Three actuators tilt the rotor controls of an unmanned helicopter. They hang round the top of the mast's bearing tower, from this part. Datum: mast axis and tower top; angles run anticlockwise from port.

- Tower: 88 mm outside, 68 mm bore, six M5 threads on a 78 mm circle from 0°.
- Above: a guide tube with a 90 mm flange and a 50 mm pilot, 3 mm long. It shares those six screws.
- The mast, 36 mm, turns in the middle. A 36 × 50 × 7 lip seal must keep water out of the tower.
- Actuators at 90, 210 and 330°, with their tops level with the tower's. Each has four M5 threads, 52 and 68 mm outward and 32 and 82 mm to the clockwise side.
- A bracket on top: two M5, 58 mm out and 16 mm to either side of 135°.
- Each actuator pushes or pulls up to 1 kN at 96 mm radius.
- Spray; 12 a year.

The control forces pass through this plate, so stiffness matters more than weight. It is milled on both sides from 6061 plate, which resists spray well even bare.

Ten millimetres of thickness comes from the middle: the 50 mm bore takes the 7 mm seal and, above it, the guide tube's 3 mm pilot. Below, a spigot 3 mm deep centres the deck in the tower's 68 mm bore. Its 40 mm hole leaves a ledge under the seal. The 50 mm bore goes 10.3 mm deep, which leaves the ledge 2.7 mm thick. At 10 mm the seal would have no play in its depth, and one that is 0.2 mm over its nominal width would hold the guide tube's flange off the deck.

The outline is a 140 mm disc with three wings of 56 × 70 mm, each covering its actuator's foot. The inner corners have 7 mm radii where the wings join the disc, for strength and for the cutter.

1 kN at 96 mm is 52 mm beyond the tower's rim. On a section 70 × 10 mm that gives 52 000 / 1167 = 45 MPa. The force also acts 57 mm to the side of the middle of the actuator's screws, and this twist of 57 N m adds a shear of 57 000 / 2120 = 27 MPa. Together they count as √(45² + 3 × 27²) = 65 MPa, far below the 240 MPa at which 6061-T6 yields.

All actuator screws go in from above, so a unit can be changed from underneath without lifting the deck.

CAD program (CadQuery, mm):

```python
"""Actuator deck."""

import math
import cadquery as cq

RUN = 0.05                    # play of a pilot or running fit, off the shaft
EASE = 0.5                    # lead-in chamfer
CLEAR = {3: 3.4, 4: 4.5, 5: 5.5, 6: 6.6, 8: 9, 10: 11, 12: 13}
TOWER_TOP_PCD = 78
SERVO_AZIMUTHS = (90, 210, 330)
SERVO_ARM = 40
SERVO_U = 44
SERVO_SCREWS = [(u, v) for u in (8, 24) for v in (8, -42)]      # from the output axis on the case's back
DECK_T = 10
DECK_BORE = 50
DECK_SPIGOT = 3
SEAL_PLAY = 0.3               # in the bore's depth, for a seal over its nominal width
STAY_PIN = (58, 892)
STAY_LEAD = 45


def rad(degrees):
    return math.radians(degrees)


def turned(x, y, angle):
    c, s = math.cos(rad(angle)), math.sin(rad(angle))
    return (x * c - y * s, x * s + y * c)


# round deck with a pad for each servo
pad = (
    cq.Workplane("XY", origin=(SERVO_U + 4, -SERVO_ARM - 17, 0))
    .placeSketch(cq.Sketch().rect(56, 70).vertices().fillet(3))
    .extrude(DECK_T)
)
part = cq.Workplane("XY").circle(70).extrude(DECK_T)
for a in SERVO_AZIMUTHS:
    part = part.union(pad.rotate((0, 0, 0), (0, 0, 1), a))

# inner corners between the pads and the rim
part = (
    part.edges("|Z")
    .filter(lambda e: abs(math.hypot(e.Center().x, e.Center().y) - 70) < 0.01 and abs(e.Center().y) > 1)
    .fillet(7)
)

# spigot
part = part.union(cq.Workplane("XY").circle((68 - RUN) / 2).extrude(-DECK_SPIGOT))

# seal bore with its lead-in, and the smaller bore through the spigot
part = (
    part.faces(">Z").workplane(origin=(0, 0, DECK_T))
    .hole(DECK_BORE, DECK_T + SEAL_PLAY)
    .faces(">Z").edges(cq.selectors.NearestToPointSelector((0, 0, DECK_T)))
    .chamfer(EASE)
    .faces(">Z").workplane(origin=(0, 0, DECK_T))
    .hole(40)
)

# tower and servo screws
servo_screws = [turned(SERVO_U + u, v - SERVO_ARM, a) for a in SERVO_AZIMUTHS for u, v in SERVO_SCREWS]
part = (
    part.faces(">Z").workplane(origin=(0, 0, DECK_T))
    .polarArray(TOWER_TOP_PCD / 2, 0, 360, 6)
    .hole(CLEAR[5])
    .faces(">Z").workplane(origin=(0, 0, DECK_T))
    .pushPoints(servo_screws)
    .hole(CLEAR[5])
)

# stay pins
part = (
    part.faces(">Z").workplane(origin=(0, 0, DECK_T))
    .pushPoints([turned(STAY_PIN[0], s * 16, SERVO_AZIMUTHS[0] + STAY_LEAD) for s in (1, -1)])
    .hole(5)
)

result = part
```
